Two of a shelf robot's cameras look 12° off level, one up and one down, and each needs a mount on a flat aluminium rail; the same part should do for both, 400 a year. From the mount's centre on the rail's face, with y along the rail the way the camera looks, up or down, the rail has M4 threads at y = ±30 and a 3 mm dowel at (14, 30). The channel round it is 56 mm wide, and cables share it.

The camera weighs 65 g. Its flange is 44 × 44 mm with M3 screws on a 36 mm square, and its 14 mm lens barrel ends 47 mm from the flange's back. The barrel must end just behind a port tube that begins 58.9 mm from the rail's face. The view must come back to the same place after a camera change, and stray lamp light must not be reflected.

The angle has to be right without adjustment, so the seat is milled into a solid 6061-T6 block at 12°. Turned end for end, the same block looks up or down.

The base is 44 × 72 mm, which leaves 6 mm each side in the channel for cables. Its two ears are 6 mm thick and take the M4 screws in 4.5 mm holes. A 3.03 mm hole over the dowel keeps the mount's place when it is refitted, though it can still turn a quarter of a degree either way in the screw holes.

The seat's height is fixed from both sides. At 11 mm in the middle its low edge is 11 − 23 × tan 12° = 6.1 mm, just above the ears. The cutter must run across the slope and out at the block's sides: down the slope, the seat's plane meets the ear 5 / tan 12° = 23.5 mm from the middle, half a millimetre past the edge. The barrel's upper rim then reaches 11 + 47 × cos 12° + 7 × sin 12° = 58.4 mm, half a millimetre short of the port tube. Four M3 threads stand square to the seat. They alone don't bring the view back after a camera change: the screws have 0.2 mm of play all round in the flange's 3.4 mm holes, 25.5 mm from the middle, so the camera could turn 0.45° either way. A lip 2 mm high therefore stands along the seat's high edge, with its face 22 mm up the slope from the seat's middle, and the flange is pushed against it while the screws are tightened. The camera can then only slide 0.2 mm either way along the lip, which shifts the view on the shelf by no more than that. The lip is as wide as the block, so the cutter leaves it standing as it runs across the slope. The mount is anodised black against reflections.

CAD program (build123d, mm):

```python
"""Tilted mount."""

from build123d import *

CLEAR = {3: 3.4, 4: 4.5, 5: 5.5, 6: 6.6, 8: 9}  # clearance holes, ISO 273 medium
CAMERA_TILT = (-12, 0, 12)  # the lowest looks down, the highest up
MOUNT, MOUNT_EAR, MOUNT_SEAT, MOUNT_SCREW, MOUNT_PIN = (44, 72), 6, 11, 30, 14
CAMERA_SCREWS = 36
MOUNT_LIP = 2  # height over the seat; it squares the camera's flange, which is as wide as the mount
ABOVE = (Align.CENTER, Align.CENTER, Align.MIN)


def seat_place(tilt):
    return Pos(0, 0, MOUNT_SEAT) * Rot(-abs(tilt), 0, 0)


MOUNT_SCREWS, MOUNT_PIN_AT = [(0, -MOUNT_SCREW), (0, MOUNT_SCREW)], (MOUNT_PIN, MOUNT_SCREW)
tilt = CAMERA_TILT[2]

width, length = MOUNT
with BuildPart() as mount:
    Box(width, length, MOUNT_EAR, align=ABOVE)
    Box(width, width + 2, 2 * MOUNT_SEAT, align=ABOVE)
    split(bisect_by=Plane(seat_place(tilt) * Pos(0, 0, MOUNT_LIP)), keep=Keep.BOTTOM)
    with Locations(seat_place(tilt) * Pos(0, -width / 2, 0)):  # the seat is cut up to the lip's face
        Box(2 * width, length, 2 * MOUNT_LIP, align=(Align.CENTER, Align.MIN, Align.MIN), mode=Mode.SUBTRACT)
    Box(width, length, MOUNT_EAR, align=ABOVE)
    with Locations(*MOUNT_SCREWS):
        Hole(CLEAR[4] / 2)
    with Locations(MOUNT_PIN_AT):
        Hole(3.03 / 2)
    with Locations(seat_place(tilt)):
        with GridLocations(CAMERA_SCREWS, CAMERA_SCREWS, 2, 2):
            Hole(3 / 2)

result = mount.part
```
